- Job: hold the buffer of a gel tank, with a raised surface for the gel tray between two deeper ends. 2,000 a year.
- Datum: centre of that surface, x along the current, z up.
- Tray: 110 mm long, 208 mm wide at its base; finger lips 216 mm wide at z 35 to 38.
- Two electrode carriers rest on the rim at z 30. Their aprons span x ±160 to ±163.5, are 208 mm wide and reach z −19; sleeved wires behind reach x ±164.8.
- Carrier posts: 8.5 mm, tapering 1° a side, at x ±178, y ±65, ending at z 18. M4 x 10 screws from below need 8 mm in them. Blind posts at x ±178, y 93 end at z 20.5.
- Carriers must sit within 0.1 mm along x.
- Lid skirts: 387 x 222 mm inside, reaching down to z 13.
- At most 1.7 litres at z 12, tray and gel displacing 0.2; highest fill 14 mm below the rim, visible outside.
- Water below 60 °C, mild detergent; no leaks. Four 2 mm stick-on feet.

The bath must be clear and tight, so I mould it in one piece from acrylic, with no hole through the basin. Walls are 4 mm with 1° of draft.

The platform is a hollow bridge about 184 mm long, which keeps the wall even. The basin is 211 mm wide there and leaves the tray 1.6 mm a side. The trough floors lie 29 mm below the platform, 10 mm under the aprons. The fill at z 12 is then about 1.5 litres.

Ledges outside the basin carry the posts and extend to 384 mm, inside the skirts. They are cored 10 mm deep. Seats sink 2 mm further and leave a 2 mm floor, so an M4 x 10 screw gets its 8 mm. The seats have 0.1 mm of play each way along x and 0.3 mm across, where position matters less. A 4.5 mm drain empties each pocket.

A shallow line outside at z 16 marks the highest fill. It is milled 0.2 mm deep after moulding, as a rib for it would lock the tank in the mould. Rings 1 mm high locate the feet.

CAD program (CadQuery, mm):

```python
"""Tank. Here z = 0 is the bench, 35 mm below the brief's datum."""

import math
import cadquery as cq

DRAFT = 1
ROOT_R = 1
TANK_L, TANK_W, WALL, TANK_R = 340, 220, 4, 5
BOTTOM_Z, PLATFORM_Z, RIM_Z = 2, 35, 65
BRIDGE_L, EDGE_R = 177, 2
LEDGE_L, LEDGE_H, LEDGE_LIP = 384, 14, 3
LEDGE_HOLE, PEG_H, PEG_PLAY = 4.5, 2, 0.1  # the carriers' posts stand in seats, which set their place along x
FILL_X, FILL_Z, FILL_L = -115, 51, 22
FOOT_X, FOOT_Y, FOOT_D, RING_D, RING_H = 148, 89, 10, 15, 1
BOSS_X = 178
POST_Y = 65
POST_D = 8.5
POST_H = LEDGE_H - WALL + PEG_H


def both(x, y):
    return [(i * x, j * y) for i in (-1, 1) for j in (-1, 1)]


def sunk(outline, z, depth):
    """A body that hangs from an outline at height z and narrows by the draft."""
    return cq.Workplane("XY", origin=(0, 0, z)).placeSketch(outline).extrude(-depth, taper=DRAFT)


def lean(height, angle=DRAFT):
    return height * math.tan(math.radians(angle))


def basin(inset):
    """Two troughs and the bridge between them: the tank's outside, or with a wall's inset its room."""
    rim = (
        cq.Sketch()
        .rect(TANK_L - 2 * inset, TANK_W - 2 * inset)
        .vertices()
        .fillet(TANK_R - inset / 4)
    )
    bridge = (
        cq.Workplane("XY")
        .rect(BRIDGE_L + 2 * inset, 2 * TANK_W)
        .extrude(PLATFORM_Z - WALL + inset, taper=DRAFT)
    )
    return (
        sunk(rim, RIM_Z, RIM_Z - BOTTOM_Z - inset)
        .cut(bridge)
        .edges("|Y")
        .filter(lambda e: abs(e.Center().x) < BRIDGE_L / 2 + 10)
        .fillet(EDGE_R)
        .faces()
        .filter(lambda f: abs(f.normalAt().y) > 0.99)
        .edges()
        .filter(lambda e: e.BoundingBox().zmax < PLATFORM_Z + 1)
        .fillet(EDGE_R - 0.5)
    )


ledges = cq.Sketch().rect(LEDGE_L, TANK_W).vertices().fillet(TANK_R)
tank = basin(0).union(sunk(ledges, RIM_Z, LEDGE_H)).cut(basin(WALL))

# the ledges are cored out, and take the carriers' posts
pocket = (LEDGE_L - TANK_L) / 2 - LEDGE_LIP
pocket_x = (TANK_L + pocket) / 2
pockets = (
    cq.Sketch()
    .push([(-pocket_x, 0), (pocket_x, 0)])
    .rect(pocket, TANK_W - 2 * WALL)
    .reset()
    .vertices()
    .fillet(EDGE_R)
)
cored = sunk(pockets, RIM_Z, LEDGE_H - WALL).edges("<Z").fillet(ROOT_R)
tank = tank.cut(cored)

# seats, close along the tank and a little long across it
seats = cq.Sketch().push(both(BOSS_X, POST_Y)).slot(4 * PEG_PLAY, POST_D + 2 * PEG_PLAY, 90)
tank = tank.cut(sunk(seats, RIM_Z, POST_H))

# screw holes through the seats
holes = cq.Sketch().push(both(BOSS_X, POST_Y)).circle(LEDGE_HOLE / 2)
tank = tank.cut(sunk(holes, RIM_Z - POST_H, WALL))

# a drain through the middle of each pocket's floor
drains = cq.Sketch().push([(-BOSS_X, 0), (BOSS_X, 0)]).circle(LEDGE_HOLE / 2)
tank = tank.cut(sunk(drains, RIM_Z - LEDGE_H + WALL, WALL))

# rings round the feet
rings = (
    cq.Workplane("XY", origin=(0, 0, BOTTOM_Z))
    .pushPoints(both(FOOT_X, FOOT_Y))
    .circle(RING_D / 2)
    .circle(FOOT_D / 2 + 0.5)
    .extrude(-RING_H)
)
tank = tank.union(rings)

# highest fill line
fill_line = cq.Workplane("XY").box(FILL_L, 0.4, 1).translate(
    (FILL_X, lean(RIM_Z - FILL_Z) - TANK_W / 2, FILL_Z)
)
tank = tank.cut(fill_line)

result = tank
```
